This is the fixed half of a linear-motor stage with 100 mm of travel. Two are stacked crosswise in a micromachining centre, and one design must serve both. Ten are needed a year.

Datum: middle of the underside, x along the travel.
- Two 15 mm wide rails, 230 mm long, at y ±60, with M3 screws every 40 mm from x -100 to 100. Their blocks stand 16 mm above the rail seat and carry a plate whose underside is at z 25.
- A magnet track 40 mm wide and 6 mm high, centred at y 11, under a coil at z 15.7 with a 0.7 mm gap. Its M3 screws stand at x 0, ±48 and ±96, 15.7 mm either side of its centre line. The coil attracts it.
- A scale tape at y -17, on a face at z 15.
- Lower position: M6 at x -95 and 105, y ±37.5. Upper position: M6 at x ±60, y ±37.5, with 4 mm dowels at x ±80, y -37.5.
- 6 mm stop pins at x ±109.5, y 11.
- A switch carrier on the side at y -90, M3 at x ±80, z 16.5.
- Load: 5 kg plus the stage above. Occasional splashes.

Rails, magnets and scale must stay parallel, so I cut all their seats in one set-up, in a channel milled from 6061 aluminium and anodised. It measures 230 x 180 x 24 mm.

The heights fix the floor: 25 less the 16 mm blocks is 9 mm, and a 6 mm track on that floor leaves the 0.7 mm gap. Walls 13 mm thick stiffen the floor and stop 1 mm below the moving plate. The near one also takes the switch carrier's threads.

One rail lies against a shoulder 2.5 mm high, which sets its direction; the other is aligned to it. The scale gets a raised pad at z 15. Two rows of M3 hold both edges of the track every 48 mm against the coil's pull.

Both M6 patterns are in every piece, so one program makes all ten. Their heads sit in 3.5 mm counterbores, leaving 5.5 mm of floor beneath.

The part in CadQuery (millimetres):

```python
"""Stage base."""

import cadquery as cq


def pm(half, middle=0):
    return (middle - half, middle + half)


def row(first, pitch, count):
    return tuple(first + pitch * k for k in range(count))


def grid(xs, ys):
    return [(x, y) for x in xs for y in ys]


CLEARANCE = {6: 6.6}
COUNTERBORE = {6: 11}
DOWEL_D = 4
TIGHT, SLIP = -0.01, 0.02  # reamed holes, against the nominal size of an m6 pin
GRID = 25  # M6 breadboard grid
GRID_X = row(32.5, GRID, 19)
FLOOR_T, WALL_T, WALL_H = 9, 13, 24
RAIL_W = 15
RAIL_PITCH = 40
BLOCK_W = 32
STAGE_SEAT_Z = 5.5
TRACK_Y = 11
POLE_PITCH = 12
TRACK_PITCH, TRACK_HOLE_Y = 4 * POLE_PITCH, 15.7  # screws down both edges hold the track against the coil's pull
SCALE_Y, PAD_W, PAD_Z = -17, 14, 15
BUMPER_D = 9
STOP_PIN_D = 6
STAGE_HOLE_Y = pm(1.5 * GRID)
STAGE_DOWELS = (pm(80), STAGE_HOLE_Y[0])
DUCT_Z = 16.5
DUCT_HOLES = pm(80)

STAGE_L, STAGE_W = 230, 180
LOWER_X = 127.5
HOLE_X = (GRID_X[0] - LOWER_X, GRID_X[8] - LOWER_X) + pm(60)

inner = STAGE_W / 2 - WALL_T
rail_y = inner - 1 - BLOCK_W / 2
rail_count = int((STAGE_L - 20) // RAIL_PITCH) + 1
bumper_x = STAGE_L / 2 - BUMPER_D / 2 - 1
track_half = bumper_x - BUMPER_D / 2 - 1
track_count = int((2 * track_half - 10) // TRACK_PITCH) + 1
track_x = row(-TRACK_PITCH * (track_count - 1) / 2, TRACK_PITCH, track_count)
pad_near, pad_far = pm(PAD_W / 2, SCALE_Y)
shoulder_y, shoulder_z = rail_y + RAIL_W / 2, FLOOR_T + 2.5  # shoulder of the reference rail
stop_pin_hole = STOP_PIN_D + TIGHT
dowel_hole = DOWEL_D + SLIP

# channel section, with the scale pad and the rail shoulder
channel = (
    cq.Workplane("YZ")
    .polyline([
        (-STAGE_W / 2, 0),
        (STAGE_W / 2, 0),
        (STAGE_W / 2, WALL_H),
        (inner, WALL_H),
        (inner, shoulder_z),
        (shoulder_y, shoulder_z),
        (shoulder_y, FLOOR_T),
        (pad_far, FLOOR_T),
        (pad_far, PAD_Z),
        (pad_near, PAD_Z),
        (pad_near, FLOOR_T),
        (-inner, FLOOR_T),
        (-inner, WALL_H),
        (-STAGE_W / 2, WALL_H),
    ])
    .close()
    .extrude(STAGE_L / 2, both=True)
)

result = (
    channel
    # rails, track, stop pins and mounting screws, from the floor down
    .copyWorkplane(cq.Workplane("XY", origin=(0, 0, FLOOR_T)))
    .rarray(RAIL_PITCH, 2 * rail_y, rail_count, 2)
    .hole(3, FLOOR_T)
    .pushPoints(grid(track_x, pm(TRACK_HOLE_Y, TRACK_Y)))
    .hole(3, FLOOR_T)
    .pushPoints([(x, TRACK_Y) for x in pm(bumper_x)])
    .cskHole(stop_pin_hole, stop_pin_hole + 0.6, 90, FLOOR_T)
    .pushPoints(grid(HOLE_X, STAGE_HOLE_Y))
    .cboreHole(CLEARANCE[6], COUNTERBORE[6], FLOOR_T - STAGE_SEAT_Z, FLOOR_T)
    # dowels, from the underside; local x runs along y
    .copyWorkplane(cq.Workplane("YX"))
    .pushPoints([(STAGE_DOWELS[1], x) for x in STAGE_DOWELS[0]])
    .cskHole(dowel_hole, dowel_hole + 0.6, 90, FLOOR_T)
    # cable duct, on the outside of the wall
    .copyWorkplane(cq.Workplane("XZ", origin=(0, -STAGE_W / 2, 0)))
    .pushPoints([(x, DUCT_Z) for x in DUCT_HOLES])
    .hole(3, WALL_T)
)
```
